The base of a restaurant delivery robot has a floor plate and a middle plate, one above the other. Four of these parts hold them apart along the sides.

- Gap between the plates: 167 mm, taking the floor plate's top as zero.
- At 0 an M6 screw comes up through the floor plate and reaches 13 mm into the part.
- At 167 mm a fixed M6 stud hangs from the middle plate and reaches 12 mm into it. The part goes onto this stud first; the floor plate's screw is tightened afterwards from below.
- Load: 350 N, push or pull, when the 35 kg robot is lifted by its upper body and hangs on one corner.
- Indoors, inside the covers; damp at times.
- 8,000 a year.

Both ends need an M6 thread, and the part must be run onto a stud and then held while a screw is tightened. Hexagon bar gives the spanner its flats without any milling, so the work is one saw cut and two tapped holes.

I take 6061-T6 aluminium, 14 mm across flats, cut to 167 mm. That leaves 4 mm of wall round the thread. Beside the thread the section is about 141 mm², so 350 N gives 2.5 MPa; the thread sets the size, not the load. Each end is tapped 16 mm deep, more than the 13 and 12 mm that screw and stud reach, and drilled to 20 mm so that the tap has room for its lead and chips. The aluminium needs no coating inside the covers.

CAD program (CadQuery, mm):

```python
"""Pillar."""

import math
import cadquery as cq

SLIT_FLOOR = 205
PLATE = 3
CHASSIS_Z = 30
CHASSIS_TOP = CHASSIS_Z + PLATE
LINER = 2
MIDDLE_TOP = SLIT_FLOOR - LINER
MIDDLE_Z = MIDDLE_TOP - PLATE
PILLAR_AF, PILLAR_L, PILLAR_THREAD = 14, MIDDLE_Z - CHASSIS_TOP, 16


def tan(degrees):
    return math.tan(math.radians(degrees))


def turned(*profile):
    """A solid of revolution about z, from (radius, z) corners."""
    return cq.Workplane("XZ").polyline(profile).close().revolve(360, (0, 0, 0), (0, 1, 0))


def tapped(d, pitch, depth):
    """A blind tapped hole down from z = 0, drilled four pitches deeper, with the drill's point."""
    core, drilled = (d - pitch) / 2, depth + 4 * pitch
    return turned((0, 0), (d / 2, 0), (d / 2, -depth), (core, -depth), (core, -drilled), (0, -drilled - core * tan(31)))


hole = tapped(6, 1, PILLAR_THREAD)
pillar = (
    cq.Workplane("XY")
    .polygon(6, PILLAR_AF / math.cos(math.radians(30)))
    .extrude(PILLAR_L)
    .cut(hole.mirror("XY"))
    .cut(hole.translate((0, 0, PILLAR_L)))
)

result = pillar
```
